- Two linear actuators lift a robot's arm by pushing on this pin, one at each end. Distances are from the arm's middle plane, the same on both sides.
- Two lever plates, from 25 to 33 mm, have 12 H7 holes.
- Actuator eyes, from 47 to 63 mm, are bored 12.05 mm and swing on the pin. Loose spacers fill the room between plate and eye.
- Each actuator pushes 2.5 kN, 2.9 kN at its peak.
- The eyes must come off for service without moving the levers.
- Mud and rain; 100 a year.

Bending settles the material. The eye pushes at 55 mm and the lever holds at 29, so the pin sees 2,900 N × 26 mm = 75 N m. On 11.95 mm that is 450 MPa. Ordinary stainless bar would bend, so I use 42CrMo4, bought quenched and tempered, and nickel plate it against rust.

Between the levers there is room for the pin to grow to 16 mm over 50 mm. Stress there would drop to under 190 MPa, and the shoulders would keep the pin from sliding sideways once both levers are on.

But the corner at the foot of each shoulder rules that out: the thin side of it would carry the full 450 MPa. A sharp corner at least doubles that locally, to some 900 MPa, where this steel yields at about 750, and repeated lifts could start a crack there. A 1 mm radius would still leave about 1.75 times the 450, some 790 MPa. So the pin is 11.95 mm right through: there is no corner, and 450 MPa is 0.6 of the yield. The clips keep the pin from sliding, each through its eye and spacer against a lever. While an eye is off, the pin must be held by hand.

Outside each eye is a 9 mm groove for a standard clip, with 0.3 mm of play. The groove lies beyond the load, so it weakens nothing. Take the clip off and the eye slides free. The pin is 134.9 mm long and slender, so it is turned from each end against a centre, and the centre holes stay.

CAD program (build123d, mm):

```python
"""Lever pin."""

import math
from build123d import *

ACTUATOR_Y = 55
LUG_W = 16
PIN_D = 12
CLIP_Y = ACTUATOR_Y + LUG_W / 2 + 0.3


def outline(corners):
    """A face through corners (u, v) or (u, v, radius)."""
    points, ends = [Vector(c[0], c[1]) for c in corners], []
    with BuildSketch(mode=Mode.PRIVATE) as sketch:
        with BuildLine():
            for k, (corner, p) in enumerate(zip(corners, points)):
                if len(corner) == 2:
                    ends.append((p, p))
                    continue
                a, b = (points[k - 1] - p).normalized(), (points[(k + 1) % len(points)] - p).normalized()
                half, radius = math.acos(a.dot(b)) / 2, corner[2]
                ends.append((p + a * (radius / math.tan(half)), p + b * (radius / math.tan(half))))
                ThreePointArc(ends[-1][0], p + (a + b).normalized() * (radius / math.sin(half) - radius), ends[-1][1])
            for (_, a), (b, _) in zip(ends, ends[1:] + ends[:1]):
                if (a - b).length > 1e-6:
                    Line(a, b)
        make_face()
    return sketch.sketch.face()


def turned(profile, places=(Location(),), mode=Mode.ADD):
    """Revolves a profile of (diameter, z) or (diameter, z, corner radius) about Z."""
    solid = Solid.revolve(Plane.XZ * outline([(p[0] / 2, *p[1:]) for p in profile]), 360, Axis.Z)
    add([place * solid for place in places], mode=mode)


def clipped_pin(d, groove, seat, width):
    """A pin about z = 0 with a groove for a DIN 6799 clip at each end."""
    end = seat + width + 3
    centre = [(2.5, end), (0, end - 2.16)] if end > 3 * d else [(0, end)]
    half = [(d, seat), (groove, seat), (groove, seat + width), (d, seat + width), (d, end - 0.8), (d - 1.6, end), *centre]
    turned([(a, -z) for a, z in half[::-1]] + half)


with BuildPart() as pin:
    clipped_pin(PIN_D - 0.05, 9, CLIP_Y, 1.15)  # no thicker middle: the corners of its shoulders would yield

result = pin.part
```
